People will turn this cap with wet fingers to set a water spray from a cone to a jet, or to shut it. It screws onto a fixed nozzle body. Distances run from the body's rear face toward the spray.

- There is a 12.5 mm collar up to 6 mm, then a plain step that slopes out to 14 mm diameter, then an M14 × 1 outside thread from 7.6 to 13 mm.
- A 10.9 mm land carries an O-ring of 1.5 mm cord, in a groove of 8.6 mm diameter from 19.8 to 21.9 mm.
- Spinning water comes out of a 7 mm nose at 25.2 mm.
- The nose ends in a 90° cone, from 7 mm across at 26.5 mm to 0.6 mm at 29.7 mm. Your outlet closes on it.

The pressure is 6 bar, and the flow should be about 1 litre a minute. The ring's friction must keep the setting. Stay within 25 mm diameter. Five a year.

The flow sets the outlet. Water at 6 bar leaves at 35 m/s, and a swirling nozzle passes about 0.4 of the full stream, so a 1.2 mm orifice gives 0.95 litre a minute. It sits behind a drilled 118° floor, and its edge closes on the cone after 0.54 mm of travel.

The 11 mm bore squeezes the O-ring cord from 1.5 to 1.2 mm, which seals and holds the setting. It begins at 18 mm, so the cap can be opened by nearly two turns before the ring leaves it. Pressure pushes on the cap with 0.6 MPa × 95 mm², or 57 N, and the 4.5 mm of M14 × 1 thread in engagement takes that easily. A 16 mm mouth clears the step between collar and thread, which runs to 7.6 mm and is wider there than the 12.9 mm crests of the cap's thread. The mouth ends at 8.5 mm, or 7.96 mm with the cap shut, so 0.36 mm is left. If it ended at 7.5 mm, it would come back to 6.96 mm, and the cap would jam on the step before it shuts.

It is turned from brass bar, which runs smoothly on the fine thread. The 20.5 mm grip has 28 milled flutes, 0.5 mm deep, for wet fingers.

The part in build123d (millimetres):

```python
"""Nozzle cap. Screwed in, its orifice seats on the needle and shuts; half a turn out it is fully open, and further out the cone narrows."""

import math
from build123d import *

NOZZLE_THREAD = 14
CAP_FROM, CAP_GRIP_END, CAP_END, CAP_D, CAP_CONE_D, CAP_TIP_D, CAP_CONE_R = 6, 17, 32, 20.5, 18, 12.5, 60
CAP_MOUTH_D, CAP_MOUTH_END, CAP_THREAD_END, CAP_RELIEF_D, CAP_RELIEF_END, CAP_BORE, CAP_BORE_END, ORIFICE = 16, 8.5, 15, 14.2, 17, 11, 27, 1.2
BAND_AT, BAND_W, BAND_D, PLAIN_L = 12.5, 1.5, 19.3, 2.5
FLUTES, FLUTE_D, FLUTE_R = 28, 2.5, 11
DRILL_POINT = math.tan(math.radians(31))

grip, bore = CAP_D / 2, CAP_BORE / 2
with BuildPart() as part:
    with BuildSketch(Plane.XZ):
        with BuildLine():
            Polyline((CAP_TIP_D / 2, CAP_END), (ORIFICE / 2, CAP_END), (ORIFICE / 2, CAP_BORE_END + (bore - ORIFICE / 2) * DRILL_POINT),
                     (bore, CAP_BORE_END), (bore, CAP_RELIEF_END + 1), (bore + 0.5, CAP_RELIEF_END), (CAP_RELIEF_D / 2, CAP_RELIEF_END),
                     (CAP_RELIEF_D / 2, CAP_THREAD_END), (NOZZLE_THREAD / 2, CAP_THREAD_END), (NOZZLE_THREAD / 2, CAP_MOUTH_END),
                     (CAP_MOUTH_D / 2, CAP_MOUTH_END), (CAP_MOUTH_D / 2, CAP_FROM), (BAND_D / 2 - 0.5, CAP_FROM), (BAND_D / 2, CAP_FROM + 0.5),
                     (BAND_D / 2, CAP_FROM + PLAIN_L), (grip, CAP_FROM + PLAIN_L), (grip, BAND_AT), (BAND_D / 2, BAND_AT), (BAND_D / 2, BAND_AT + BAND_W),
                     (grip, BAND_AT + BAND_W), (grip, CAP_GRIP_END), (CAP_CONE_D / 2, CAP_GRIP_END))
            RadiusArc((CAP_CONE_D / 2, CAP_GRIP_END), (CAP_TIP_D / 2, CAP_END), -CAP_CONE_R)
        make_face()
    revolve(axis=Axis.Z)
    with PolarLocations(FLUTE_R, FLUTES):
        Hole(FLUTE_D / 2, CAP_END)

result = part.part
```
